This plate is the backbone of a small quadcopter. Datum: centre of the four rotors, x left, y aft, mm. We need 1,500 a year.

- Four arms lie against its underside. M2 screws from below clamp them at (±20, −44.5) and (±17.5, −1), where motor leads pass 2.3 mm above the plate, and at (±10, −46.5) and (±10, −9.5), where the screws run on into standoffs.
- Two more standoffs stand at (±9.5, 34), also screwed from below.
- Circuit boards: four M2 screws from above on a 20 mm square centred at y −28. Another plate 3 mm below leaves no room to reach a nut. The boards need air from beneath.
- Video unit: M2 screws from below, on a 20 mm square centred at y 10.5.
- Three 0.8 mm buzzer wires pass down at y 29.5, x −3 to −1.

A hard landing puts 31 N on an arm's end, about 90 mm out. Every gram counts.

The plate needs threads in two places that no loose nut can serve, so the metal has to carry them. I mill it from 2 mm 6061-T6 sheet and anodise it. At 1,500 a year a blanking die isn't worth buying.

The board screws run in tapped M2 holes, with five turns in 2 mm. At the four outer arm screws I bore 3.75 mm for steel broaching nuts. They stand 1.5 mm high, under the motor leads, and the screw pulls them into the plate. 6061 is soft enough for their teeth, and the outline keeps at least 4.2 mm from nut centre to edge. All other screws pass through 2.2 mm holes.

A 14 × 25 mm window under the boards lets air in and leaves 2 mm beside each tapped hole. Further windows save mass, and a 10 × 4 mm slot at the tail passes the buzzer wires. No window corner is tighter than 1.1 mm, so a 2 mm cutter can run round them all. The corners that hold the arms are to be drop-tested.

CAD program (CadQuery, mm):

```python
"""Main plate."""

import math

import cadquery as cq

SIDES = (1, -1)
M2 = 2
M2_CLEAR = 2.2
PRESS_NUT_HOLE = 3.75
MAIN_T = 2
FRONT_BOLT, REAR_BOLT = (20, -44.5), (17.5, -1)
FRONT_POST = (10, -46.5)
MID_POST = (10, -9.5)
TAIL_POST = (9.5, 34)
STACK_Y, STACK_PITCH = -28, 20  # 20 x 20 M2 stack pattern
VIDEO_Y, VIDEO_PITCH = 10.5, 20  # 20 x 20 M2 video unit pattern
MAIN_HALF = [(12.5, -50, 3), (15.5, -48.5, 4), (23.9, -49.3, 4.2), (24.9, -40.6, 4.2), (13.3, -39.5, 3), (13.3, -12.4, 5), (23.8, -1.2, 4.2),
             (17.5, 5, 4.2), (12, 3, 2), (10.5, 12, 12), (13.5, 19, 4), (13.5, 23, 3), (11, 28, 6), (13, 37, 3), (5, 37, 3), (3, 35, 3)]
MAIN_WINDOW = [(1.5, 4.5, 1.1), (7.5, 5, 1.1), (7.5, 16.5, 1.1), (1.5, 13, 1.1)]


def both(*points):
    """The points with their mirror images across the centre line."""
    return [(side * x, y) for x, y in points for side in SIDES]


def whole(half):
    return half + [(-x, y, r) for x, y, r in reversed(half)]


def square(y, pitch):
    return both((pitch / 2, y - pitch / 2), (pitch / 2, y + pitch / 2))


def outline(corners):
    """A closed wire through corners (x, y, radius)."""
    path = cq.Workplane("XY")
    for i, (x, y, r) in enumerate(corners):
        corner = cq.Vector(x, y)
        to_last = (cq.Vector(*corners[i - 1][:2]) - corner).normalized()
        to_next = (cq.Vector(*corners[(i + 1) % len(corners)][:2]) - corner).normalized()
        half_angle = to_last.getAngle(to_next) / 2
        start = corner + to_last * (r / math.tan(half_angle))
        middle = corner + (to_last + to_next).normalized() * (r / math.sin(half_angle) - r)
        end = corner + to_next * (r / math.tan(half_angle))
        path = path.lineTo(start.x, start.y) if i else path.moveTo(start.x, start.y)
        path = path.threePointArc((middle.x, middle.y), (end.x, end.y))
    return path.close()


STACK_HOLES, VIDEO_HOLES = square(STACK_Y, STACK_PITCH), square(VIDEO_Y, VIDEO_PITCH)

plate = outline(whole(MAIN_HALF)).extrude(MAIN_T)

# windows under the stack and the video unit
for y, width, height in [(STACK_Y, 14, 25), (-3.5, 12, 11)]:
    plate = plate.cut(cq.Workplane("XY").center(0, y).rect(width, height).extrude(MAIN_T).edges("|Z").fillet(3))
for side in SIDES:
    plate = plate.cut(outline([(side * x, y, r) for x, y, r in MAIN_WINDOW]).extrude(MAIN_T))

result = (
    plate
    .pushPoints([(0, 29.5)]).slot2D(10, 4).cutThruAll()
    .pushPoints(both((3.5, 20.5))).slot2D(7, 3.5, 90).cutThruAll()
    .pushPoints(both(FRONT_POST, MID_POST, TAIL_POST) + VIDEO_HOLES).circle(M2_CLEAR / 2).cutThruAll()
    .pushPoints(both(FRONT_BOLT, REAR_BOLT)).circle(PRESS_NUT_HOLE / 2).cutThruAll()
    .pushPoints(STACK_HOLES).circle(M2 / 2).cutThruAll()  # tapped M2
)
```
